- Joins the swing reducer's turning housing to the turret of a 120 kg robot arm.
- Datum: the swing axis and the top of the reducer's flange.
- Below: a 440 mm flange with sixteen M12 threads evenly spaced on a 410 mm circle, the first at 0°. A 370 mm spigot rises 21 mm from it.
- Above: the turret's flat foot, which covers the 410 mm circle. Nine M16 screws come down on a 506 mm circle at 15, 90, 104, 132, 158, 184, 256, 270 and 345°, and two 12 mm dowels at 145 and 325°. A stop bar takes one more M16 at 0°.
- Fixed metal stands 295 mm from the axis at this height, and 5 mm below the datum.
- Load: 12 kN·m of tilt and 7.8 kN·m of peak swing torque.
- Dusty hall, three shifts. 1,500 a year.

The two bolt circles can't share screws, because the turret's foot hides the inner one. A ring between them solves this: it is screwed to the reducer first, and the turret then comes down on it.

I cast it in ductile iron with a cored middle and 3 mm of stock on both faces. It finishes 25 mm thick and 576 mm across, which clears the fixed metal by 7 mm. The bore is 370.12 mm, so the ring can be aligned on the spigot before tightening.

The M12 heads sink 13 mm, below the top face, and leave 12 mm of iron under them. The tilt puts 4 × 12 / (16 × 0.41) = 7.3 kN on the worst M12. Peak swing torque asks 7,800 / 0.205 / 16 = 2.4 kN of grip from each. The ten M16 threads run right through, as the full 25 mm is useful thread. The dowel holes are reamed 15 mm deep.

The part in build123d (millimetres):

```python
"""Table. The swing axis is z, and z = 0 is the floor, 175 mm below the top of the reducer's flange."""

import math
from collections import namedtuple
from build123d import *

FRONT = (1, 0, 0)
LEFT = (0, 1, 0)
UP = (0, 0, 1)
DOWN = (0, 0, -1)
STOCK, SKIM = 3, 6  # machining stock on castings; how far above a machined face the cutter clears
LEAD_IN = 0.8
SPIGOT_PLAY = 0.12  # on the diameter, between the milled bore and the reducer's spigot, which are aligned before they are screwed tight
PITCH = {4: 0.7, 5: 0.8, 6: 1, 8: 1.25, 10: 1.5, 12: 1.75, 16: 2, 20: 2.5}
CLEARANCE = {4: 4.5, 5: 5.5, 6: 6.6, 8: 9, 10: 11, 12: 13.5, 16: 17.5, 20: 22}
COUNTERBORE = {6: 11, 8: 15, 10: 18, 12: 20, 16: 26}
Bore = namedtuple("Bore", "at out d depth cored fit island above lead_in", defaults=(0, 0, False, 0, SKIM, True))  # depth 0: a faced ring
Holes = namedtuple("Holes", "points out kind d depth sink above fine tip", defaults=(None, 0, 0, 140))  # sink: (diameter, depth); fine: a pitch


def plane(at, out):
    return Plane(origin=at, z_dir=out, x_dir=LEFT if out[0] else FRONT)


def seat(at, out):
    return Location(plane(at, out))


def polar(radius, angle):
    return radius * math.cos(math.radians(angle)), radius * math.sin(math.radians(angle))


def spaced(count, first=0):
    return [first + 360 * k / count for k in range(count)]


def circle(at, out, d, angles):
    """The points of a bolt circle."""
    return [tuple(plane(at, out).from_local_coords(polar(d / 2, a))) for a in angles]


def tapped(points, out, size, depth, above=0):
    return Holes(points, out, "tap", size, depth, None, above)


def clear(points, out, size, depth, sunk=0, above=0):
    return Holes(points, out, "drill", CLEARANCE[size], depth + 1, (COUNTERBORE[size], sunk) if sunk else None, above)


def pitch_of(holes):
    return holes.fine or PITCH.get(holes.d, 0)


def drilled_depth(holes):
    return holes.depth + {"tap": 2.5 * pitch_of(holes), "ream": 1.5, "drill": 0}[holes.kind]


def drill_size(holes):
    return round(holes.d - {"tap": pitch_of(holes), "ream": 0.2, "drill": 0}[holes.kind], 2)


def hole_shape(holes):
    r, core, top, end = holes.d / 2, drill_size(holes) / 2, holes.above + 0.5, drilled_depth(holes)
    mouth = [(holes.sink[0] / 2, top), (holes.sink[0] / 2, -holes.sink[1]), (r, -holes.sink[1])] if holes.sink else [(r, top)]
    step = [(r, -holes.depth), (core, -holes.depth)] if core < r else []
    return spun([(0, top), *mouth, *step, (core, -end), (0, -end - core / math.tan(math.radians(holes.tip / 2)))])


def bore_shape(bore):
    r, inner = bore.d / 2, bore.island / 2
    mouth = [(r + LEAD_IN, bore.above), (r + LEAD_IN, 0), (r, -LEAD_IN)] if bore.fit and bore.lead_in and not inner else [(r, bore.above)]
    return spun([(inner, bore.above), *mouth, (r, -bore.depth), (inner, -bore.depth)])


def machining(cuts):
    """The metal that these features take away."""
    solids = []
    for cut in cuts:
        if isinstance(cut, Holes):
            shape = hole_shape(cut)
            solids += [seat(p, cut.out) * shape for p in cut.points]
        elif isinstance(cut, Bore):
            solids.append(seat(cut.at, cut.out) * bore_shape(cut))
        else:
            solids.append(seat(cut.at, cut.out) * prism("z", oblong(0, 0, cut.width, cut.height, cut.corner), 0, cut.above))
    return solids


def oblong(u, v, width, height, r=0):
    return [(u + a * width / 2, v + b * height / 2, r) for a, b in ((-1, -1), (1, -1), (1, 1), (-1, 1))]


def point(axis, level, u, v):
    return Vector({"x": (level, u, v), "y": (u, level, v), "z": (u, v, level)}[axis])


def rounded_corners(corners, inset=0):
    """For each corner (u, v, radius) of an outline set in by inset: its one point, or the start, middle and end of its arc."""
    spots = [Vector(c[0], c[1]) for c in corners]
    turn = math.copysign(1, sum(a.cross(b).Z for a, b in zip(spots, spots[1:] + spots[:1])))
    result = []
    for k, corner in enumerate(corners):
        a, b = (spots[k - 1] - spots[k]).normalized(), (spots[(k + 1) % len(spots)] - spots[k]).normalized()
        half, middle = math.acos(a.dot(b)) / 2, (a + b).normalized()
        convex = math.copysign(1, b.cross(a).Z * turn)
        tip = spots[k] + middle * (convex * inset / math.sin(half))
        if len(corner) < 3 or not corner[2]:
            result.append([tip])
            continue
        r = max(corner[2] - convex * inset, 1)
        result.append([tip + a * (r / math.tan(half)), tip + middle * (r / math.sin(half) - r), tip + b * (r / math.tan(half))])
    return result


def outline(axis, level, corners, inset=0):
    arcs = [[point(axis, level, p.X, p.Y) for p in arc] for arc in rounded_corners(corners, inset)]
    edges = []
    for arc, following in zip(arcs, arcs[1:] + arcs[:1]):
        edges += [Edge.make_three_point_arc(*arc)] if len(arc) > 1 else []
        edges.append(Edge.make_line(arc[-1], following[0]))
    return Wire(edges)


def rim(part, axis, level):
    """The edges of a part that lie at one level."""
    k = "xyz".index(axis)
    return [e for e in part.edges() if all(abs(tuple(e @ t)[k] - level) < 1e-4 for t in (0, 0.4, 1))]


def prism(axis, corners, start, end, edge=0, inset=0):
    """An outline extruded along an axis, with both rims rounded."""
    with BuildPart() as block:
        extrude(Face(outline(axis, start, corners, inset)), amount=abs(end - start), dir=point(axis, end - start, 0, 0).normalized())
        if edge:
            fillet(rim(block, axis, start) + rim(block, axis, end), edge)
    return block.part


def spun(profile, axis="z", u=0, v=0):
    """A profile of (radius, level, corner radius) revolved about a line along an axis through (u, v)."""
    frame = plane(point(axis, 0, u, v), tuple(point(axis, 1, 0, 0)))
    with BuildPart() as ring:
        revolve(frame * Face(outline("y", 0, profile)), axis=Axis(frame.origin, frame.z_dir))
    return ring.part


Bolts = namedtuple("Bolts", "size circle angles")
Reducer = namedtuple("Reducer", "length nose flange flange_d case_d carrier_d bore case_bolts carrier_bolts ratio")
IN_THREES = [120 * k + a for k in range(3) for a in (-30, -10, 10, 30)]
SWING_REDUCER = Reducer(101, 8, (50, 80), 440, 370, 300, 140, Bolts(12, 410, spaced(16)), Bolts(16, 240, IN_THREES), 35.61)


def placed(place, bolts, z):
    """A reducer's bolt circle at its level z, in the frame of the piece that it is fitted to."""
    return [tuple((place * Pos(*polar(bolts.circle / 2, a), z)).position) for a in bolts.angles]


SWING_Z = 95
SWING = Pos(0, 0, SWING_Z)
TABLE_D, TABLE_BOTTOM, TABLE_TOP = 576, 175, 200
FOOT_BOLTS = Bolts(16, 506, [15, 90, 104, 132, 158, 184, 256, 270, 345])
FOOT_DOWELS = [145, 325]
TABLE_SCREWS = clear(placed(SWING, SWING_REDUCER.case_bolts, TABLE_TOP - SWING_Z), UP, 12, 25, 13)
TABLE_DOWELS = Holes(circle((0, 0, TABLE_TOP), UP, FOOT_BOLTS.circle, FOOT_DOWELS), UP, "ream", 12, 15)
TABLE_CUTS = [
    Bore((0, 0, TABLE_BOTTOM), DOWN, TABLE_D + 8, 0, 356), Bore((0, 0, TABLE_BOTTOM), DOWN, SWING_REDUCER.case_d + SPIGOT_PLAY, 25.5, 356, True),
    Bore((0, 0, TABLE_TOP), UP, TABLE_D + 8, 0, 356), TABLE_SCREWS, TABLE_DOWELS,
    tapped(circle((0, 0, TABLE_TOP), UP, FOOT_BOLTS.circle, [0, *FOOT_BOLTS.angles]), UP, 16, 29)]


def table_blank():
    return spun([(181, TABLE_BOTTOM - STOCK), (TABLE_D / 2, TABLE_BOTTOM - STOCK), (TABLE_D / 2 - 1, TABLE_TOP + STOCK), (182, TABLE_TOP + STOCK)])


blank = table_blank()
cuts = TABLE_CUTS
cores = ()

with BuildPart() as piece:
    add(blank)
    for core in cores:
        add(core, mode=Mode.SUBTRACT)
    add(machining([c for c in cuts if not isinstance(c, Holes)]), mode=Mode.SUBTRACT)
    add(machining([c for c in cuts if isinstance(c, Holes)]), mode=Mode.SUBTRACT)

result = piece.part
```
